- Right forearm with a sculpted hand for a gesturing robot; it holds a 50 g prop and nothing grips.
- Datum: elbow axis along x, outward from the inner lug's face; arm hanging; front at -y.
- Upper arm: inner lug with a 23.6 mm bore, 4.5 deep, inward from x = 0; outer lug with a 12.6 mm bore from x = 57 to 63, then a 22 mm recess to 66. It parts at x = 22.1, so that each lug slides on along the axis.
- Servo horn: face at x = 5.5, 20 mm across, four M3 threads on a 14 mm circle. The servo hangs on its horn; a thin leaf on the upper arm takes its torque and yields to all else.
- Fixed knuckle between: radius 21 mm up to x = 27, tapering to 15.5 at x = 48.9. It has 4.8 mm grooves at x = 10.4 and 32.1, down to radius 15.4, which lead to solid stops on the upper arm's front and back hems. The front hem lies 7 mm above the axis up to x = 27 and falls to it at x = 49; the back hem is level with the axis. Behind, the hem is flush with the knuckle; in front it reaches only to y = -19.1 at x = 10.4 and to y = -18.3 at x = 32.1.
- Motion 0 to 90°; stops a few degrees beyond.
- Load: 70 N at the fingertips in any direction, about 180 mm below the axis. The servo gives 0.6 N m.
- Children's fingers reach the crook.
- 5 a year.

A pull of 70 N at fingertips 178 mm down is 12.5 N m, twenty times what the servo gives. So hard stops are part of this piece: two 4 mm fins in the knuckle's grooves, which butt at -3° and 93°. If both bear on the back hem, they see about 19 MPa. If the smaller one bears alone it is 45 MPa, close to what PA12 stands. The front hem covers less of them: there it is 22 MPa on both and 54 MPa on the smaller one alone, which is more than the 48 MPa or so that PA12 stands. So at assembly the fin that touches first is filed until both bear, at either stop, and this needs a test.

Sintered PA12 makes shell, ears, fins and hand in one piece. Walls are 3 mm, or 1.6 mm under a shallow flute on the outer side; wrist and hand are solid. Two 8 mm holes in the socket let the powder out.

A 23 mm hub and a 12 mm peg run in the lugs and keep the load off the horn, which is held by four screws through the hub. The socket clears the knuckle by 0.6 mm all round.

The front is bevelled by 55°, so the bent crook is an open V and not a closing slit. Thumb and two fingers are only shaped.

CAD program (FreeCAD, mm):

```python
"""Right forearm: drawn as the left one, with x outward from the inner lug's face, and mirrored at the end, so that outward is -x in the result."""

import math

import FreeCAD as App
import Part
from FreeCAD import Vector

X, Y, Z = Vector(1, 0, 0), Vector(0, 1, 0), Vector(0, 0, 1)


def grid(a, b):
    """The four corners at plus and minus a and b."""
    return [(i * a, j * b) for i in (-1, 1) for j in (-1, 1)]


ELBOW_STOPS = (-3, 93)
WALL = 3
LEAD = 0.5  # lead-in of bores and spigots
SEAM = 0.8  # width and depth of a seam
M3_CLEAR = 3.4
M3_HEAD_ROOM = 6.4
SERVO_W = 20
HORN_PCD = 14
HORN_HOLES = grid(HORN_PCD / 2 * math.sqrt(0.5), HORN_PCD / 2 * math.sqrt(0.5))
ARM_RIDGE = 24
ARM_CORNER = 6
ARM_HEM = [(-10, 7), (27, 7), (49, 0), (70, 0)]  # in front, above the elbow's axis; behind, it is level with the axis
INNER_EAR = (0.5, 5.5)
OUTER_EAR = (49.5, 56.5)
EAR_R = 12.5
SOCKET = [(INNER_EAR[1], 21.6), (ARM_HEM[1][0], 21.6), (OUTER_EAR[0], 16.1)]
SOCKET_LIP, SHROUD_R, SHROUD_ANGLE = 50, 17, 110  # the socket reaches this far back, and the inner ear's shroud this far forward, in degrees
CROOK_Y, CROOK_ANGLE = -9, 55
POWDER_HOLES = [(21, 4), (42, 3)]
POWDER_D = 8
FINS = [(10.4, 21), (32.1, 19.7)]
FIN_W = 4
FIN_R = 15.8
FIN_FOOT = (15.5, -48)
OUTER_LUG = (57, 66)
LUG_PEG_D = 12
LUG_PEG_L = 8.5
PEG_DIMPLE = (3, 1.5)
EAR_HUB_D, EAR_HUB_L = 23, 4.5  # runs in the inner lug
FOREARM_GRIP = 3  # under the heads of the cap screws M3x6
FOREARM_ROWS = [(-21.5, 0, 59, 16, 20, 13), (-43, 0.5, 59, 16, 20, 13), (-65, 3, 57.5, 15.5, 19, 13), (-86, 7, 55, 14.5, 17.5, 13), (-106, 10.5, 53, 13.5, 14.6, 12.8)]
FLUTE_R, FLUTE_DEPTHS = 25, (1.4, 1.4, 1.4, 1, -0.5)  # hollow along the forearm's outer side, row by row
HAND = [(11.5, -101), (13, -140), (14, -158), (25, -158), (26, -113), (45, -113), (46, -153), (41, -166), (43, -178), (53, -178), (59.5, -155), (59, -121), (52, -101)]
HAND_T, HAND_CORNER, HAND_EDGE, CROTCH_R = 32, 4.5, 2.5, 9
WRIST_T, PALM_Z, WRIST_SEAM_X = 25, -118, 34  # the hand thickens from the wrist to the palm; a seam runs round the wrist from here outward
FINGER_GAP, FINGER_ROOT, THUMB_BACK = 6, -122, 2
FINGERTIP = (48, 0, -178)


def both_sides(half):
    """A symmetric outline from the corners of its +x half."""
    return [*half, *((-x, y) for x, y in reversed(half))]


def inset(points, d):
    """The corners of an outline, moved so that each side lies d further in."""
    turn = math.copysign(1, sum(a[0] * b[1] - a[1] * b[0] for a, b in zip(points, points[1:] + points[:1])))
    moved = []
    for a, b, c in zip(points[-1:] + points[:-1], points, points[1:] + points[:1]):
        u = Vector(b[0] - a[0], b[1] - a[1], 0).normalize()
        v = Vector(c[0] - b[0], c[1] - b[1], 0).normalize()
        k = turn * d / (1 + u.dot(v))
        moved.append((b[0] - k * (u.y + v.y), b[1] + k * (u.x + v.x)))
    return moved


def outline(place, points, radii=None):
    """A face from a polygon, with a radius for each corner."""
    points = [Vector(u, v, 0) for u, v in points]
    corners = []
    for a, b, c, r in zip(points[-1:] + points[:-1], points, points[1:] + points[:1], radii or [0] * len(points)):
        if r:
            u, v = (a - b).normalize(), (c - b).normalize()
            half = u.getAngle(v) / 2
            reach = r / math.tan(half)
            middle = b + (u + v).normalize() * (r / math.sin(half) - r)
            corner = [b + u * reach, middle, b + v * reach]
        else:
            corner = [b]
        corners.append([place.multVec(p) for p in corner])
    edges = []
    for corner, following in zip(corners, corners[1:] + corners[:1]):
        if len(corner) == 3:
            edges.append(Part.Arc(*corner).toShape())
        edges.append(Part.LineSegment(corner[-1], following[0]).toShape())
    return Part.Face(Part.Wire(edges))


def rectangle(u0, u1, v0, v1):
    return [(u0, v0), (u1, v0), (u1, v1), (u0, v1)]


def plane_x(x):
    """Across x: the outline's axes are y and z."""
    return App.Placement(Vector(x, 0, 0), App.Rotation(Vector(1, 1, 1), 120))


def plane_y(y):
    """Across y: the outline's axes are x and z."""
    return App.Placement(Vector(0, y, 0), App.Rotation(X, 90))


def plane_z(z):
    return App.Placement(Vector(0, 0, z), App.Rotation())


def sector(x, angles, radius):
    """A wedge across x, between two angles that count from +z toward +y."""
    steps = [math.radians(angles[0] + (angles[1] - angles[0]) * k / 4) for k in range(5)]
    return outline(plane_x(x), [(0, 0), *((radius * math.sin(a), radius * math.cos(a)) for a in steps)])


def block(xs, ys, zs):
    return Part.makeBox(xs[1] - xs[0], ys[1] - ys[0], zs[1] - zs[0], Vector(xs[0], ys[0], zs[0]))


def both_ways(face, reach):
    """A face extruded to both sides."""
    return face.translated(reach * -1).extrude(reach * 2)


def loft(faces):
    """A smooth solid through the outlines of some faces."""
    return Part.makeLoft([face.OuterWire for face in faces], True, False, False, 8)


def below(shape, place):
    """The part of a shape that lies below the xy plane of a place."""
    upper = Part.makeBox(400, 400, 400, Vector(-200, -200, 0))
    return shape.cut(upper.transformed(place.toMatrix()))


def rod(point, axis, d, z0, z1):
    """A boss or a bore along an axis."""
    return Part.makeCylinder(d / 2, abs(z1 - z0), point + axis * min(z0, z1), axis)


def peg(point, axis, d, length):
    """The shank and the chamfered tip of a peg."""
    tip = Part.makeCone(d / 2, d / 2 - LEAD, LEAD, point + axis * (length - LEAD), axis)
    return [rod(point, axis, d, 0, length - LEAD), tip]


def arm_outline(row, wall=0):
    z, x0, x1, a, h, b = row
    ridge = ARM_RIDGE + max(x0, 0) / 2
    points = [(x0, -a), (ridge, -h), (x1, -b), (x1, b), (ridge, h), (x0, a)]
    return outline(plane_z(z), inset(points, wall), [ARM_CORNER - wall] * 6)


def below_hem():
    """What lies below the front hem, about the elbow's axis."""
    return outline(plane_y(0), [*ARM_HEM, (ARM_HEM[-1][0], -60), (ARM_HEM[0][0], -60)])


def socket_outline():
    """The section of the forearm's socket below the elbow's axis."""
    (x0, r0), (x1, r1), (x2, r2) = SOCKET
    return outline(plane_y(0), [(x0, 0), (x0, -r0), (x1, -r1), (x2, -r2), (x2, 0)])


def flute(row, depth):
    z, _, side, *_ = row
    circle = Part.Circle(Vector(side + FLUTE_R - depth, 0, z), Z, FLUTE_R)
    return Part.Face(Part.Wire(circle.toShape()))


def make_hand():
    corners = [CROTCH_R if z == HAND[4][1] else HAND_CORNER for _, z in HAND[1:-1]]
    hand = outline(plane_y(HAND_T / 2), HAND, [0, *corners, 0]).extrude(Y * -HAND_T)
    rim = [e for e in hand.Edges if e.BoundBox.YLength < 1 and e.CenterOfMass.z < HAND[0][1] - 1]
    hand = hand.makeFillet(HAND_EDGE, rim)

    # two fingers
    x, side = HAND[4][0] + 10, FINGER_GAP / 2
    low, high = FINGER_ROOT - 80, FINGER_ROOT - side
    sides = Part.makePolygon([Vector(x, side, high), Vector(x, side, low), Vector(x, -side, low), Vector(x, -side, high)])
    root = Part.Arc(Vector(x, -side, high), Vector(x, 0, FINGER_ROOT), Vector(x, side, high)).toShape()
    hand = hand.cut(Part.Face(Part.Wire([*sides.Edges, root])).extrude(X * 40))

    # the thumb faces the front finger
    behind = outline(plane_x(0), rectangle(THUMB_BACK, 40, -200, HAND[4][1] - 2), [12] * 4)
    hand = hand.cut(behind.extrude(X * (HAND[4][0] + 8)))

    taper = [(WRIST_T / 2, HAND[0][1]), (HAND_T / 2 + 0.2, PALM_Z), (HAND_T / 2 + 0.2, FINGERTIP[2] - 1)]
    return hand.common(outline(plane_x(0), both_sides(taper)).extrude(X * (2 * FINGERTIP[0])))


def make_left_forearm():
    top = FOREARM_ROWS[0][0]
    crook = App.Placement(Vector(0, CROOK_Y, top), App.Rotation(X, CROOK_ANGLE))
    forearm = loft([arm_outline(row) for row in FOREARM_ROWS])

    # the socket's bed
    bed = arm_outline(FOREARM_ROWS[0]).extrude(Z * -top)
    wedge = sector(INNER_EAR[1], (180 - SOCKET_LIP, 270), 50).extrude(X * (OUTER_EAR[1] - INNER_EAR[1]))
    forearm = forearm.fuse(bed.common(wedge))

    room = loft([arm_outline(row, WALL) for row in FOREARM_ROWS[:-1]])
    for roof in (plane_z(top), crook):
        room = below(room, roof * plane_z(-WALL))
    forearm = forearm.cut(room)

    for xs in (INNER_EAR, OUTER_EAR):
        forearm = forearm.fuse(block(xs, (1 - EAR_R, EAR_R - 1), (top - EAR_R, 0)))
    forearm = below(forearm.removeSplitter(), crook)
    forearm = forearm.cut(socket_outline().revolve(Vector(0, 0, 0), X, 90))
    forearm = forearm.cut(socket_outline().extrude(Y * -SERVO_W))
    for x, y in POWDER_HOLES:
        forearm = forearm.cut(rod(Vector(x, y, 0), Z, POWDER_D, top - WALL, 0))

    # the fins end where they meet the hems
    bore = rod(Vector(0, 0, 0), X, 2 * FIN_R, 0, OUTER_EAR[0])
    hem = both_ways(below_hem(), Y * 60).rotated(Vector(0, 0, 0), X, ELBOW_STOPS[1])
    for x, r in FINS:
        profile = outline(plane_x(x), [(CROOK_Y, 0), (r, 0), (r, top), FIN_FOOT, (CROOK_Y, top - WALL / 2)])
        fin = both_ways(profile, X * (FIN_W / 2)).cut(bore)
        fin = below(fin, App.Placement(Vector(0, 0, 0), App.Rotation(X, ELBOW_STOPS[0])))
        forearm = forearm.fuse(fin.common(hem))
    forearm = forearm.removeSplitter()

    forearm = forearm.cut(loft([flute(row, depth) for row, depth in zip(FOREARM_ROWS, FLUTE_DEPTHS)]))
    forearm = forearm.fuse(make_hand()).removeSplitter()

    wrist = FOREARM_ROWS[-1]
    seam = block((WRIST_SEAM_X, OUTER_LUG[1]), (-HAND_T, HAND_T), (wrist[0] - SEAM / 2, wrist[0] + SEAM / 2))
    forearm = forearm.cut(seam.cut(both_ways(arm_outline(wrist, SEAM), Z * SEAM)))

    for x0, x1 in (INNER_EAR, OUTER_EAR):
        forearm = forearm.fuse(rod(Vector(x1, 0, 0), -X, 2 * EAR_R, 0, x1 - x0))
    shroud = outline(plane_y(0), rectangle(*INNER_EAR, -SHROUD_R, 0))
    forearm = forearm.fuse(shroud.revolve(Vector(0, 0, 0), -X, SHROUD_ANGLE)).removeSplitter()

    lug_peg = Vector(OUTER_EAR[1], 0, 0)
    for piece in peg(Vector(INNER_EAR[0], 0, 0), -X, EAR_HUB_D, EAR_HUB_L) + peg(lug_peg, X, LUG_PEG_D, LUG_PEG_L):
        forearm = forearm.fuse(piece)
    forearm = forearm.cut(rod(lug_peg, X, PEG_DIMPLE[0], LUG_PEG_L - PEG_DIMPLE[1], LUG_PEG_L))
    for y, z in HORN_HOLES:
        seat = Vector(INNER_EAR[1] - FOREARM_GRIP, y, z)
        forearm = forearm.cut(rod(seat, -X, M3_CLEAR, 0, -FOREARM_GRIP))
        forearm = forearm.cut(rod(seat, -X, M3_HEAD_ROOM, 0, 2 * EAR_HUB_L))
    return forearm.removeSplitter()


result = make_left_forearm().mirror(Vector(0, 0, 0), X)
Part.show(result)
```
